Four columns hold each castor carrier of an indoor robot above its floor plate, and with two carriers per robot we need 16,000 columns a year. The plate is 5 mm aluminium and the carrier 6 mm steel. Their facing surfaces are 51 mm apart, and both have 6.6 mm holes on the column's axis for M6 x 16 screws driven from outside.

One castor can push the carrier up with 226 N, as much as 109 mm outside the nearer pair of columns when its wheel trails outward; the pairs are 130 mm apart. A sheet wall stands 13.5 mm from the axis of some columns. The space is dry, apart from floor dust and the odd splash.

The overhanging castor pulls on the nearer pair with 226 x (130 + 109) / 130 = 415 N, or 208 N a column. That is only about 10 MPa in an M6 screw's 20 mm², and less in the column, so handling and seating decide the size.

I use 17 mm hexagon bar in 6061-T6. A spanner holds it while either screw is tightened, and its corners reach 9.8 mm from the axis, clear of the wall. The bar is sawn and both ends are faced on a lathe to 51 mm, because the four lengths under a carrier must agree. A 45° chamfer leaves a round face of 16 mm on the plate.

Each end is tapped M6, 14 mm deep. The screws reach in 11 mm through the plate and 10 mm through the carrier, so neither bottoms.

CAD program (FreeCAD, mm):

```python
"""Bridge post."""

import math

import FreeCAD as App
import Part
from FreeCAD import Vector

PLATE_Z = 32
PLATE_T = 5
PLATE_TOP = PLATE_Z + PLATE_T
CASTOR_H = 88
POST_FLATS, POST_FACE_D, POST_THREAD = 17, 16, 14  # hexagon bar, which a spanner holds
PITCH = {2.5: 0.45, 3: 0.5, 4: 0.7, 5: 0.8, 6: 1}


def tan(degrees):
    return math.tan(math.radians(degrees))


def blind_thread(d, depth, origin, axis):
    """A tapped hole from origin along axis, with the tap drill's run-out and point."""
    r, end = (d - PITCH[d]) / 2, depth + 3 * PITCH[d]
    thread = Part.makeCylinder(d / 2, depth, origin, axis)
    run_out = Part.makeCylinder(r, end - depth, origin + axis * depth, axis)
    point = Part.makeCone(r, 0, r / tan(59), origin + axis * end, axis)
    return thread.multiFuse([run_out, point]).removeSplitter()


length = CASTOR_H - PLATE_TOP

corner_r = POST_FLATS / 2 / math.cos(math.radians(30))
corners = [
    Vector(corner_r * math.cos(math.radians(a)), corner_r * math.sin(math.radians(a)), 0)
    for a in range(0, 360, 60)
]
hexagon = Part.Face(Part.makePolygon(corners + corners[:1]))
bar = hexagon.extrude(Vector(0, 0, length))

# 45 degree chamfers turned on both ends
r = POST_FACE_D / 2
bar = bar.common(Part.makeCone(r, r + length, length))
bar = bar.common(Part.makeCone(r + length, r, length))

for origin, axis in (
    (Vector(0, 0, 0), Vector(0, 0, 1)),
    (Vector(0, 0, length), Vector(0, 0, -1)),
):
    bar = bar.cut(blind_thread(6, POST_THREAD, origin, axis))

result = bar.removeSplitter()
Part.show(result)
```
